This gear turns the lead screw of an underwater grab's jaws and also passes the screw's pull to its bearing. All lengths run outward from the bearing's outer face. The screw's end is 6 mm in diameter and 15 mm long, with a 2 mm cross hole at 12.3 mm for a spring pin 12 mm long. The bearing's inner ring is 9.6 mm across and must be touched alone. Round it lies a retainer whose screw heads, 13.5 mm from the axis, rise to 3.6 mm. The motor's pinion has 24 teeth of module 1 and 20 degrees, between 4 and 9.5 mm, on an axis 25 mm away. A wall stands at 17 mm. Torque is up to 0.46 N m at 200 rpm, and the pull up to 640 N. The box is dry and greased; 25 wheels a year.

A 25 mm centre distance at module 1 means 50 teeth in all, so this wheel has 26.

It is turned and hobbed from C360 brass, which cuts easily. The load is light for it: 0.46 N m at 13 mm radius is 35 N on teeth 5.5 mm wide, about 20 MPa at the root. The teeth are thinned for a little backlash.

The teeth reach 14 mm from the axis and so sweep over the retainer's screw heads. A spacer 4 mm long holds them 0.4 mm clear. It is 9.5 mm across, just inside the inner ring, and under 640 N its face carries about 18 MPa.

On the outer side a 13 mm hub takes the cross pin, which stays within it. The pin bears on 3 mm of brass at each side, 53 MPa at full pull. The bore is 6.02 mm, a close slip fit, and the hub ends level with the screw, 2 mm from the wall.

The part in FreeCAD (millimetres):

```python
"""Screw wheel. z runs outward along the screw, and the bearing's outer face lies at z = 36."""

import math
import FreeCAD as App
import Part
from FreeCAD import Vector

SLIP_FIT = 0.02
SPRING_PIN = 2
GEAR_M = 1
WHEEL_Z = 26
FRAME_OUT = 36
BEARING_BORE = 6
LEAD_END = 51
GEAR_FROM = 40
GEAR_TO = 45.5
GEAR_HUB = 13
WHEEL_SPACER = 9.5
WHEEL_PIN = 48.3
X = Vector(1, 0, 0)
Z = Vector(0, 0, 1)


def polar(radius, degrees, z=0):
    return Vector(radius * math.cos(math.radians(degrees)), radius * math.sin(math.radians(degrees)), z)


def half_section(points):
    """The face of a turned piece, from (diameter, z) pairs."""
    corners = [Vector(d / 2, 0, z) for d, z in points]
    return Part.Face(Part.makePolygon(corners + corners[:1]))


BACKLASH = 0.08


def spur_teeth(teeth):
    """Involute teeth of 20 degrees, with one tooth on +x."""
    pitch = GEAR_M * teeth / 2
    base, root, tip = pitch * math.cos(math.radians(20)), pitch - 1.25 * GEAR_M, pitch + GEAR_M
    involute = lambda r: math.degrees(math.tan(math.acos(base / r)) - math.acos(base / r))
    half = lambda r: math.degrees((math.pi * GEAR_M / 2 - BACKLASH) / (2 * pitch)) + involute(pitch) - involute(r)
    radii = [base + (tip - base) * k / 4 for k in range(5)]
    edges = []
    for k in range(teeth):
        turn = 360 * k / teeth
        rising = [polar(r, turn - half(r), GEAR_FROM) for r in radii]
        falling = [polar(r, turn + half(r), GEAR_FROM) for r in reversed(radii)]
        foot_in = polar(root, turn - half(base), GEAR_FROM)
        foot_out = polar(root, turn + half(base), GEAR_FROM)
        next_foot = polar(root, turn + 360 / teeth - half(base), GEAR_FROM)
        rising_flank = Part.BSplineCurve()
        rising_flank.interpolate(rising)
        falling_flank = Part.BSplineCurve()
        falling_flank.interpolate(falling)
        edges += [
            Part.LineSegment(foot_in, rising[0]).toShape(),
            rising_flank.toShape(),
            Part.Arc(rising[-1], polar(tip, turn, GEAR_FROM), falling[0]).toShape(),
            falling_flank.toShape(),
            Part.LineSegment(falling[-1], foot_out).toShape(),
            Part.Arc(foot_out, polar(root, turn + 180 / teeth, GEAR_FROM), next_foot).toShape(),
        ]
    return Part.Face(Part.Wire(edges))


WHEEL_D = GEAR_M * (WHEEL_Z + 2)
WHEEL_OUTSIDE = [(WHEEL_SPACER, FRAME_OUT), (WHEEL_SPACER, GEAR_FROM), (WHEEL_D, GEAR_FROM), (WHEEL_D, GEAR_TO), (GEAR_HUB, GEAR_TO), (GEAR_HUB, LEAD_END - 0.3), (GEAR_HUB - 0.6, LEAD_END)]

section = half_section([(0, FRAME_OUT), WHEEL_OUTSIDE[0], (WHEEL_SPACER, GEAR_TO), *WHEEL_OUTSIDE[4:], (0, LEAD_END)])
wheel = section.revolve(Vector(0, 0, 0), Z, 360)
wheel = wheel.fuse(spur_teeth(WHEEL_Z).extrude(Z * (GEAR_TO - GEAR_FROM))).removeSplitter()

bore_r = (BEARING_BORE + SLIP_FIT) / 2
face_centre = Vector(0, 0, FRAME_OUT)
wheel = wheel.cut(Part.makeCylinder(bore_r, LEAD_END - FRAME_OUT, face_centre, Z))
wheel = wheel.cut(Part.makeCone(bore_r + 0.3, bore_r, 0.3, face_centre, Z))
wheel = wheel.cut(Part.makeCylinder(SPRING_PIN / 2, GEAR_HUB + 2, Vector(-GEAR_HUB / 2 - 1, 0, WHEEL_PIN), X))

result = wheel
Part.show(result)
```
